A fan motor stands upright on the roof deck of an oven, in the dry control head, and this part carries it; motor, shaft and wheel weigh about 5.5 kg, run at 1350 rpm and react up to 2.8 Nm. With the shaft's axis and the deck's top as datum, the motor's mounting face must be 60 mm up: its flange is 140 mm across, with a spigot of 95 mm, 3 mm deep, and four M8 bolts on a 115 mm circle at 45 degrees to the oven's sides. The deck is only 1.5 mm thick but has a stiffener 110 mm to each side, with M6 nuts 55 mm ahead of and behind the axis; on the shaft a 48 mm cap spins up to 47 mm high, and its set screw, 37 mm up, must be reached from the front. The yearly number is 600.

The motor needs a level seat over a spinning cap, with its weight led into the stiffeners and not the thin deck. A hat-shaped bridge does this in four bends: 3 mm DC01, laser-cut, folded and powder-coated, which is enough in the dry head.

The bridge is 170 mm wide, 60 mm high and 160 mm long. Its flat top, 158 mm between the bends, takes the whole 140 mm flange. The opening is 95.3 mm, so the spigot centres the motor within 0.15 mm, and the 3 mm sheet holds it over its full depth. Four 9 mm holes take the M8 bolts.

The 40 mm feet turn outward, which puts their 6.6 mm holes over the stiffeners' nuts, where a spanner reaches them from above.

The folds run from front to back, so both ends are open. A key reaches the cap's set screw from the front, and air can pass under the motor. The cap has 10 mm above it and 58 mm to each leg.

CAD program (OpenSCAD, mm):

```openscad
// Motor stool.

$fn = 192;

CLEAR_M6 = 6.6;  // ISO 273, medium
CLEAR_M8 = 9;
STIFFENER_X = 110;
STOOL_W = 170;
STOOL_H = 60;
STOOL_L = 160;
STOOL_T = 3;
STOOL_FOOT = 40;
STOOL_GRID = [2 * STIFFENER_X, 110];
MOTOR_PCD = 115;
MOTOR_SPIGOT = 95;
MOTOR_BOLT_ANGLES = [45, 135, 225, 315];
eps = 0.1;

// A hole through the sheet at the origin.
module drill(d, reach = 16) {
    cylinder(d = d, h = 2 * reach, center = true);
}

// All that lies under the upper skin of a hat section, with its bends rounded;
// it runs on past the feet and below the ground.
module under_skin(w, h, foot, t) {
    spare = 10 * t;
    offset(r = -t) offset(delta = t)
        offset(r = 2 * t) offset(delta = -2 * t)
            union() {
                translate([-w / 2, -spare]) square([w, h + spare]);
                translate([-w / 2 - foot - spare, -spare])
                    square([w + 2 * (foot + spare), t + spare]);
            }
}

// A hat section, w x h outside, that stands on its two feet.
// The inside radius of its bends is the sheet's thickness.
module hat(w, h, foot, t, length) {
    rotate([90, 0, 0])
        linear_extrude(height = length, center = true)
            intersection() {
                difference() {
                    under_skin(w, h, foot, t);
                    offset(r = -t) under_skin(w, h, foot, t);
                }
                translate([-w / 2 - foot, -eps])
                    square([w + 2 * foot, h + 2 * eps]);
            }
}

difference() {
    hat(STOOL_W, STOOL_H, STOOL_FOOT, STOOL_T, STOOL_L);

    // motor spigot
    translate([0, 0, -eps])
        cylinder(r = MOTOR_SPIGOT / 2 + 0.15, h = STOOL_H + 2 * eps);

    // motor bolts
    for (a = MOTOR_BOLT_ANGLES)
        rotate([0, 0, a])
            translate([MOTOR_PCD / 2, 0, STOOL_H])
                drill(CLEAR_M8);

    // stool bolts
    for (x = [-1, 1], y = [-1, 1])
        translate([x * STOOL_GRID[0] / 2, y * STOOL_GRID[1] / 2, STOOL_T])
            drill(CLEAR_M6);
}
```
